Front housing of a busbar adapter, 45 × 200 mm. Datum: x from mid-plane, y back from the device face, z up from the bottom.

- Closes a rear tray at y 23. The tray has catches at y 31.5 in its side walls (inner faces x ±20.5) at z 28, 68, 105, and at 187 on the left. Its own corner fills x above 15.3, z above 165, where a sprung lance hooks in at y 21, z 167 to 171. Right of x -16.5 its top wall reaches forward to y 13.8.
- Three contact springs, 6.5 wide, at x -10.5, 0, 10.5, push forward on its back at y 23, with up to 45 N each. The top one reaches z 176.
- Two rails slide along it up to z 165. They rest at y 10, are 38.5 apart inside, and have hooks reaching in to x ±17.8 at y 15.3 to 17.2. A 2.5 × 8 thread-forming screw at x ±15.5 fixes each, its head seated at y 8.8; hole pitch 5. The lower rail is turned round. A sprung nub at y 12.2, on the upper rail's right at z 95 and on the lower rail's left at z 52.5, should click every 5 mm.
- A terminal block's flange lies behind the front, above z 178, and presses it forward with 80 N when a wire is pulled.
- Two latches, 3.4 thick at x ±18.5, swing forward behind the strips and stop on the cover at y 19.4, z 133.
- 50 N per rail; self-extinguishing; 50,000 a year.

Sliding rails need two straight tracks, and the contact springs need a firm back. The cover is injection moulded in PA6-GF30 V0 with both in one piece.

- **Strips:** 38 mm across, with grooves 1.4 mm deep behind their edges for the rails' hooks. Long side slides form them.
- **Holes:** 33 in each strip, 2.1 mm across for a 2.5 mm screw and 7.8 mm deep. The screw ends 6.8 mm below the face, so it never bottoms.
- **Dimples:** 0.5 mm deep in the strips' sides, at the same 5 mm pitch, for the rail's nub.
- **Trough:** the middle is sunk to leave a 2 mm wall at the springs instead of 13 mm of solid plastic. Two small ribs extend the seat of the top spring where the trough slopes away.
- **Snap arms:** seven, each 9 × 1.2 mm. The springs' 135 N is 19 N per arm if shared evenly, or 2 MPa of tension. A wire's pull adds 80 N at the head, mostly on the one arm there and the lance. If that arm took it all, with the top spring's 45 N, it would see 12 MPa of tension and 55 MPa of bending, as its barb pulls 0.95 mm off its middle. Damp PA6-GF30 V0 bears more, about 80 to 100 MPa, but the pull test on the wires must show that barb and lance stay hooked.
- **Lance pocket:** holds the head's right side, where no arm fits.

The model, in CadQuery:

```python
"""Cover."""

import cadquery as cq

WIDTH = 45
LENGTH = 200
WALL, RIB, DRAFT, PLAY, SNUG = 2, 1.5, 0.5, 0.2, 0.1
FACE, SHOULDER, SEAM, BACK = 10, 17.4, 23, 34  # depths of the strips, the shoulders, the joint and the rear edge
HALF = WIDTH / 2
INSIDE, CEILING, CHANNEL_Y = HALF - WALL, LENGTH - WALL, SHOULDER + WALL
HEAD_Z, SLOPE_Z, CORNER_X = 165, 172.5, 15.3  # the head's right corner belongs to the base
TROUGH_X, TROUGH_Y, TROUGH_TOP, TROUGH_END = 12.7, 21, 177, 170
TABS, TAB_L, TAB_Y, DIMPLE, SCORES = (31, 81), 11, 16, (-2, 78.5), (71.5, 126.3)
STRIP_X, STRIP_BACK, GROOVE_X, DETENT_Y, DETENT_D, DETENT_DEPTH, SLIDE_PLAY = 19, 15.3, 17.6, 12.2, 2.8, 0.5, 0.25
HOLE_X, HOLE_Z, HOLE_PITCH, HOLES, HOLE_D, HOLE_DEPTH = 15.5, 2.5, 5, 33, 2.1, 7.8
SNAP_W, SNAP_T, SNAP_Y, SNAP_PLAY, BARB, HEAD_SNAP = 9, 1.2, 31.5, 0.15, 0.6, 187
SNAPS = [(side, z) for side in (-1, 1) for z in (28, 68, 105)] + [(-1, HEAD_SNAP)]
LANCE_Y = 21
LANCE_LOW = 167.4
LANCE_HIGH = 171.3
POLE_PITCH = 10.5
CAP_BOTTOM = 179.3
LANE_X = 16.4
SIDES = (-1, 1)


def rect(u0, u1, v0, v1):
    (u0, u1), (v0, v1) = sorted((u0, u1)), sorted((v0, v1))
    return [(u0, v0), (u1, v0), (u1, v1), (u0, v1)]


def centred(u, v, wide, high):
    return rect(u - wide / 2, u + wide / 2, v - high / 2, v + high / 2)


def prism(axis, start, end, *outlines, taper=DRAFT):
    """Extrudes outlines along x (drawn in y, z), y (in x, z) or z (in x, y). They narrow by the draft from start to end."""
    plane, origin = {
        "x": ("YZ", (start, 0, 0)),
        "y": ("XZ", (0, start, 0)),
        "z": ("XY", (0, 0, start)),
    }[axis]
    work = cq.Workplane(plane, origin=origin)
    for corners in outlines:
        work = work.polyline(corners).close()
    solid = work.extrude(abs(end - start), taper=taper)
    backwards = end > start if axis == "y" else end < start  # the normal of XZ is -y
    return solid.mirror(plane, origin) if backwards else solid


def sloped_room(x0, x1, y0, y1, level, z0, z1):
    """A drafted pocket from y0 to y1, with one end at a level and the other sloping from z0 to z1."""
    profile = [(y0, level), (y0, z0), (y1, z1), (y1, level)]
    return prism("y", y0, y1, rect(x0, x1, level, z0)).intersect(prism("x", x0, x1, profile, taper=0))


def barb(side, x, root, tip):
    """A barb on the face of a snap arm at x, with its lead-in."""
    edge = ((x - BARB, root), (x + BARB, root), (x + BARB, root + 0.5), (x - PLAY, tip), (x - BARB, tip))
    return [(side * u, v) for u, v in edge]


CORNER = rect(CORNER_X - PLAY, WIDTH, HEAD_Z - PLAY, LENGTH + 1)
ROOF_ROOM = rect(-LANE_X - 2 * PLAY, HALF, CEILING - 1, LENGTH + 1)
LANCE_POCKET = rect(FACE + WALL + 1, LANCE_Y + SNUG, LANCE_LOW - PLAY, LANCE_HIGH + PLAY)

holes = [(HOLE_Z + k * HOLE_PITCH, s * HOLE_X) for s in SIDES for k in range(HOLES)]  # z, x
wall_x, arm_x, groove_y = TROUGH_X + WALL, INSIDE - SNUG, STRIP_BACK - SLIDE_PLAY
groove = [(groove_y - RIB, -1), (SHOULDER, -1), (SHOULDER, HEAD_Z), (groove_y, HEAD_Z), (groove_y, WALL)]

# The hollow behind the left corner of the head. It keeps clear of the slopes.
head_core = [
    (-wall_x - SNUG, CEILING - SNUG),
    (-INSIDE + PLAY, CEILING - SNUG),
    (-INSIDE + PLAY, SLOPE_Z + 3),
    (-STRIP_X - PLAY, SLOPE_Z - 3),
    (-STRIP_X + 1, HEAD_Z + RIB),
    (-wall_x - SNUG, HEAD_Z + RIB),
]

cover = prism("y", SEAM, FACE, rect(-HALF, HALF, 0, LENGTH)).cut(prism("y", FACE, SEAM, CORNER))

# The head's side wall slopes down to the shoulder, in two steps
cover = cover.cut(sloped_room(-INSIDE, -WIDTH, FACE, SHOULDER, HEAD_Z - 1, SLOPE_Z, HEAD_Z))
cover = cover.cut(sloped_room(-STRIP_X, -WIDTH, FACE, FACE + 2.5, HEAD_Z - 1, HEAD_Z + 2.5, HEAD_Z))

# Hollow head, whose window's edges hold the terminal cap's flange; cored strips, the top leaf's seat and the lance's pocket
cover = (
    cover.cut(sloped_room(-wall_x - 1, HALF, SEAM, FACE + WALL, CEILING, TROUGH_END + 1, TROUGH_TOP + 1))
    .cut(prism("y", SEAM, CHANNEL_Y, rect(-INSIDE, -wall_x, WALL, CEILING), rect(wall_x, INSIDE, WALL, HEAD_Z - WALL)))
    .cut(prism("y", CHANNEL_Y, FACE + WALL, head_core))
    .cut(prism("y", FACE, FACE + WALL, rect(-CORNER_X, HALF, CAP_BOTTOM - PLAY, LENGTH + 1), taper=0))
    .cut(prism("y", SEAM, FACE + WALL, ROOF_ROOM))
)
for s in SIDES:
    seat = rect(-POLE_PITCH + s, -POLE_PITCH + s * (1 + RIB), TROUGH_END, TROUGH_TOP)
    cover = cover.union(prism("y", FACE + WALL, SEAM, seat))
cover = cover.cut(prism("x", CORNER_X, CORNER_X - 1, LANCE_POCKET, taper=0))

# Snap arms
for s, z in SNAPS:
    root = rect(s * (arm_x - SNAP_T - PLAY), s * (INSIDE + 1), z - SNAP_W / 2 - PLAY, z + SNAP_W / 2 + PLAY)
    cover = cover.union(prism("y", FACE + WALL, SEAM, root))
for s, z in SNAPS:
    arm = centred(s * (arm_x - SNAP_T / 2), z, SNAP_T, SNAP_W)
    hook = barb(s, arm_x, SNAP_Y + SNAP_PLAY, BACK - PLAY)
    cover = cover.union(prism("y", SEAM, BACK - PLAY, arm))
    cover = cover.union(prism("z", z - SNAP_W / 2 + PLAY, z + SNAP_W / 2 - PLAY, hook, taper=0))

# Trough
trough = sloped_room(-TROUGH_X, TROUGH_X, FACE, TROUGH_Y, -1, TROUGH_TOP, TROUGH_END)
trough = trough.faces(">Y").edges("not <Z").fillet(1)
dimple = (
    cq.Workplane("ZX", origin=(0, TROUGH_Y, 0))
    .pushPoints([(DIMPLE[1], DIMPLE[0])])
    .circle(2.4 / 2)
    .extrude(0.6, taper=30)
)
cover = cover.cut(trough).cut(dimple)
for z in TABS:
    cover = cover.union(prism("y", TROUGH_Y, TAB_Y, centred(-TROUGH_X, z, 2 * RIB, TAB_L)))

# Strips, grooved for the rails' hooks, with a lead-in; two scores cross each shoulder
for s in SIDES:
    cover = (
        cover.cut(prism("x", s * HALF, s * STRIP_X, rect(0, SHOULDER, -1, HEAD_Z)))
        .cut(prism("x", s * HALF, s * GROOVE_X, groove))
        .cut(prism("x", s * HALF, s * GROOVE_X, *[centred(SHOULDER, z, 0.6, 0.6) for z in SCORES]))
    )

# Screw holes and the dimples between them; the left dimples serve the rail that is turned round, and lie level with the holes
front = cq.Workplane("ZX", origin=(0, FACE, 0))
cover = cover.cut(front.pushPoints(holes).circle(HOLE_D / 2).extrude(HOLE_DEPTH, taper=DRAFT))
front = cq.Workplane("ZX", origin=(0, FACE, 0))
cover = cover.cut(front.pushPoints(holes).circle((HOLE_D + 1) / 2).extrude(0.6, taper=45))
for s, first in zip(SIDES, (HOLE_Z, HOLE_PITCH)):
    detents = (
        cq.Workplane("ZY", origin=(STRIP_X, 0, 0))
        .pushPoints([(first + k * HOLE_PITCH, DETENT_Y) for k in range(HOLES - 1)])
        .circle(DETENT_D / 2)
        .extrude(DETENT_DEPTH, taper=45)
    )
    cover = cover.cut(detents if s > 0 else detents.mirror("YZ"))

result = cover
```
